The robot's lidar has a single mounting thread in its underside, and a screw can't be put through the roof below it. This part carries the lidar on the box lid.

- Datum: the lid's top face, midway between two M5 threads that lie 80 mm to either side, under the lid.
- The lidar stands over the datum. It is 103 mm across and weighs 0.83 kg.
- Its underside has a central 1/4-20 thread, 9 mm deep, and two locating holes of 4.1 mm, 6 deep, at 44.5 mm to either side, in line with the M5 threads.
- The 1/4-20 screw is 12.7 mm long with a head 3.3 high.
- The lidar must come off complete with this part, from above.
- Shock: 10 g. Rain and sun.
- 50 a year.

The lidar's screw has to enter from below, so its head needs room above the lid. I make a low bridge from 10 mm flat bar, 190 × 60 mm. Milling 5 mm from under the middle 100 mm leaves space for the 3.3 mm head. Milling 5 mm from the top of both ends lets the M5 heads sit low. Between them two full-height feet, 10 mm wide, stand on the lid.

The middle is 5 mm thick, so 7.7 mm of the screw enters the lidar's 9 mm thread. A 10 g shock is 81 N: 81 × 100 / 4 = 2.0 N m, or 9 MPa at the centre hole.

Two 4 mm holes take pressed dowels that fix the lidar's heading. The M5 holes lie 28 mm outside the lidar's edge, so a key reaches them with the lidar in place.

6061 bar mills quickly, and anodising protects it. At 50 a year two milled sides cost less than any tool.

CAD program (FreeCAD, mm):

```python
"""Lidar bridge."""

import FreeCAD as App
import Part
from FreeCAD import Vector

CLEAR = {2.5: 2.9, 3: 3.4, 4: 4.5, 5: 5.5, 6: 6.6, 8: 9, 10: 11}
LIDAR_PIN_X = 44.5
BRIDGE, BRIDGE_T, BRIDGE_SPAN, BRIDGE_SCREW_X = (190, 60, 10), 5, 100, 80
BRIDGE_SCREWS = [(-BRIDGE_SCREW_X, 0), (BRIDGE_SCREW_X, 0)]

length, width, top = BRIDGE


def box(l, w, h):
    return Part.makeBox(l, w, h, Vector(-l / 2, -w / 2, 0))


def hole(x, y, radius):
    return Part.makeCylinder(radius, top + 2, Vector(x, y, -1))


bridge = box(length, width, BRIDGE_T)
bridge = bridge.fuse(box(BRIDGE_SPAN + 4 * BRIDGE_T, width, top))
bridge = bridge.cut(box(BRIDGE_SPAN, width, top - BRIDGE_T))

holes = [hole(x, y, CLEAR[5] / 2) for x, y in BRIDGE_SCREWS]
holes.append(hole(0, 0, CLEAR[6] / 2))  # 1/4-20 tripod screw
holes += [hole(x, 0, 2) for x in (-LIDAR_PIN_X, LIDAR_PIN_X)]
bridge = bridge.cut(holes).removeSplitter()

result = bridge
Part.show(result)
```
